The part is a free link in a robot's shin. It turns on a bearing at each end and keeps the foot parallel to the knee. There is one on each side of both legs: four a year, all alike if possible.

From the upper pivot as datum, the lower one lies 88 mm below. Both bearings are flanged and 8 mm outside. The links of a pair are joined by a 3.04 mm cross panel whose mid-plane lies 8.5 mm behind the pivots' line. It offers M2 edge threads at 13 and 71 mm below, and a tab 10 mm wide at 42 mm.

A driven link swings parallel in front and comes to within 15 mm of the pivots' line. Landing on the toe pulls on this link with about 100 N. If the distances between pivots differ from link to link, the leg binds.

With a free bearing at each end the link carries mainly pull, so it can be slim. The weakest place is the eye round a bearing. Its radius is 5.5 mm, which leaves 1.5 mm of wall beside the seat: 100 / (2 x 1.5 x 1.9) = 18 MPa in 1.9 mm 6061-T6. The front edge stays 5.5 mm ahead of the pivots, clear of the driven link.

Binding is the real risk. The outline is laser-cut, but both seats are then reamed to 7.99 mm in one jig, so that all four links share the same 88 mm. The 0.01 mm of interference holds the bearings.

Toward the panel the plate widens to 11.1 mm behind the pivots, 2.6 mm beyond the screw centres. An open notch with relieved corners takes the tab; the two screws in 2.2 mm holes hold the panel to the link. They also take the shear along it, since they have 0.1 mm of play each way and the tab has 0.15 mm, so that the tab only backs them up. Even the whole 100 N would press on their holes with just 100 / (2 x 2 x 1.9) = 13 MPa. Being flat, the link fits either side.

CAD program (FreeCAD, mm):

```python
"""Rear shin link."""

import math
import FreeCAD as App
import Part
from FreeCAD import Vector

LINK = 1.9
THICK = 3.04
CLEAR = {2: 2.2, 2.5: 2.7, 3: 3.2}
LINK_MARGIN = 2.6
TAB, TAB_PLAY, RELIEF = 10, 0.3, 0.6
CORNER = 1
LINK_L, EYE_R = 88, 5.5
PANELS = {"Thigh cover": (-6.5, (-6, -76), (-10, -69)), "Thigh truss": (12, (-31.5, -79.5), (-34.5, -76.5)),
          "Shin cover": (-10.5, (-29, -72), (-33, -68)), "Shin truss": (8.5, (-10, -74), (-13, -71))}
BEARING_SEAT = 7.99  # N7; the flanges face inward, so that a frame holds its bearings captive


def sin(degrees):
    return math.sin(math.radians(degrees))


def cos(degrees):
    return math.cos(math.radians(degrees))


def belt(*circles):
    """The convex outline round circles (x, y, radius), given anticlockwise."""
    pairs = list(zip(circles, circles[1:] + circles[:1]))
    out = [math.degrees(math.atan2(b[1] - a[1], b[0] - a[0]) - math.acos((a[2] - b[2]) / math.dist(a[:2], b[:2]))) for a, b in pairs]
    rim = lambda c, angle: Vector(c[0] + c[2] * cos(angle), c[1] + c[2] * sin(angle), 0)
    edges = []
    for (a, b), leaves, next_leaves in zip(pairs, out, out[1:] + out[:1]):
        sweep = (next_leaves - leaves) % 360
        edges.append(Part.LineSegment(rim(a, leaves), rim(b, leaves)).toShape())
        edges.append(Part.Arc(rim(b, leaves), rim(b, leaves + sweep / 2), rim(b, next_leaves)).toShape())
    return Part.Face(Part.Wire(edges))


def holes(points, d):
    return [Part.makeCylinder(d / 2, LINK, Vector(x, y, 0)) for x, y in points]


def notch(at, toward, sheet, width=TAB):
    """An open slot with relieved corners for the tab of a plate whose middle lies at that point; it opens at the angle given."""
    w = width + TAB_PLAY
    slot = Part.makeBox(2 * sheet + 2, w, LINK, Vector(-sheet / 2, -w / 2, 0))
    y = (w - RELIEF) / 2
    slot = slot.multiFuse([Part.makeCylinder(RELIEF, LINK, Vector(-sheet / 2, s * y, 0)) for s in (-1, 1)])
    slot.Placement = App.Placement(Vector(at[0], at[1], 0), App.Rotation(Vector(0, 0, 1), toward))
    return slot


def rib(panel):
    """Where the corners of a link's edge along its panel are rounded."""
    offset = PANELS[panel][0]
    return offset + math.copysign(LINK_MARGIN - CORNER, offset)


def link(panel, circles):
    """A link hangs from the origin; it has a bearing at each end."""
    offset, ends, screws = PANELS[panel]
    plate = belt(*circles).extrude(Vector(0, 0, LINK))
    cuts = holes([(0, -LINK_L), (0, 0)], BEARING_SEAT)
    cuts += holes([(offset, y) for y in screws], CLEAR[2])
    cuts.append(notch((offset, sum(ends) / 2), 0 if offset > 0 else 180, THICK))
    return plate.cut(cuts).removeSplitter()


TOP_EYE, LOW_EYE = (0, 0, EYE_R), (0, -LINK_L, EYE_R)


def make_rear_shin_link():
    x = rib("Shin truss")
    return link("Shin truss", [TOP_EYE, LOW_EYE, (x, -79, CORNER), (x, -9, CORNER)])


result = make_rear_shin_link()
Part.show(result)
```
